Keeps dust out of the fibre port of an optical module in shipping and storage; pulled out by hand and often put back. All in mm from the module's front face, on the port's axis, x inward.

- Port: rim at x 3.3, opening 8.7 wide and 5.1 high. A key slot in its floor, 3.1 wide and 0.7 deep, flares at the rim to 3.65 below the axis. Its sides are open over 3.8 of their height for the fingers that carry the catches.
- Two plastic catches in front of the opening, at x 1.1 to 1.3, leave 8.5 between them; they must not be strained in storage. Their fingers start at x 0.1 and stand 9.7 apart behind the catches.
- Two steel guide pins end at x 7.4; nothing may touch them.
- Metal mouth round the port: 12.8 x 8.4.
- In front, a handle's legs leave 12.7 between them.
- It must hold by itself when the module is shaken, and come out with a fingernail.
- 200,000 a year, at a few cents each.

Friction is the simplest hold, so the plug is a soft TPE moulding with a stem slightly too tall for the port. The stem is 5.7 high in an opening of 5.1. Less the draft, that is about 0.4 of squeeze between roof and floor. Its width is 8.5, so it passes between the catches without spreading them. That leaves gaps of 0.2 at the port's side walls and of about 0.65 at the fingers. The key slot under the stem is closed only by the shoulder, which laps it by 0.1 at the rim. So the seal needs a dust test.

- Shoulders 7.6 high land on the port's rim at x 3.3. The stem then ends at 6.5, which is 0.9 short of the guide pins.
- The body outside is 12.2 x 8.1 and ends at x 0, 0.1 short of the fingers. Its collar, 12.4 wide and 10.1 high, fits between the handle's legs.
- The collar gives a fingernail an unbroken lip of 1 above and below the body, with 3.3 behind it for the nail. Notches in the collar don't do: they are open to the front, and even with a step cut in the body behind them a nail finds only 0.2 to pull on. A collar 8.9 high is too low, as it stands just 0.4 above the body.
- It is hollow from the front, with walls of about 1.2 to 1.6 round the stem. That saves material and moulding time and lets the stem give.
- The stem's end is chamfered by 0.4 to find the port.

The model, in CadQuery:

```python
"""Dust plug."""

import cadquery as cq

CORNER = 0.5
PORT_X = 9.9
PORT_HEIGHT = 5.1
PORT_MOUTH = -6.6
CATCH_Y = 4.25
PLASTIC_DRAFT = 0.5
PLUG_WIDTH, PLUG_HEIGHT, PLUG_NAIL, PLUG_LIP = 12.2, 8.1, 1, 6.4
PLUG_BODY, PLUG_COLLAR, PLUG_FRONT = -3.3, -5.6, -6.4
PLUG_STEM, PLUG_STOP, PLUG_WALL, PLUG_SQUEEZE = 6.5, 7.6, 1.1, 0.6


def rounded(width, height, radius):
    return cq.Sketch().rect(width, height).vertices().fillet(radius)


plug = (
    cq.Workplane("YZ", origin=(PLUG_BODY, 0, 0))
    .placeSketch(rounded(PLUG_WIDTH, PLUG_HEIGHT, 0.4))
    .extrude(-PLUG_BODY, taper=1)
)
collar = (  # collar, which stands above and below the body for a fingernail
    cq.Workplane("YZ", origin=(PLUG_BODY, 0, 0))
    .placeSketch(rounded(PLUG_WIDTH + 0.2, PLUG_HEIGHT + 2 * PLUG_NAIL, 0.3))
    .extrude(PLUG_COLLAR - PLUG_BODY)
)
plug = plug.union(collar)

front = (
    cq.Workplane("YZ", origin=(PLUG_COLLAR, 0, 0))
    .placeSketch(rounded(PLUG_WIDTH - 0.4, PLUG_LIP, 0.4))
    .extrude(PLUG_FRONT - PLUG_COLLAR)
)
stop = (  # its shoulders land on the port's rim, well before the guide pins
    cq.Workplane("YZ")
    .placeSketch(rounded(2 * CATCH_Y - 1, PLUG_STOP, CORNER))
    .extrude(PORT_X + PORT_MOUTH, taper=1)
)
stem = (  # the stem is squeezed between the port's roof and floor
    cq.Workplane("YZ")
    .placeSketch(rounded(2 * CATCH_Y, PORT_HEIGHT + PLUG_SQUEEZE, 1))
    .extrude(PLUG_STEM, taper=PLASTIC_DRAFT)
)
plug = plug.union(front).union(stop).union(stem)
plug = plug.faces(">X").edges().chamfer(0.4)

for width, height, end in ((PLUG_WIDTH - 0.4, PLUG_LIP + 0.2, 0), (2 * CATCH_Y, PORT_HEIGHT, PLUG_STEM)):
    hollow = (
        cq.Workplane("YZ", origin=(PLUG_FRONT, 0, 0))
        .placeSketch(rounded(width - 2 * PLUG_WALL, height - 2 * PLUG_WALL, CORNER))
        .extrude(end - PLUG_WALL - PLUG_FRONT, taper=1)
    )
    plug = plug.cut(hollow)

result = plug
```
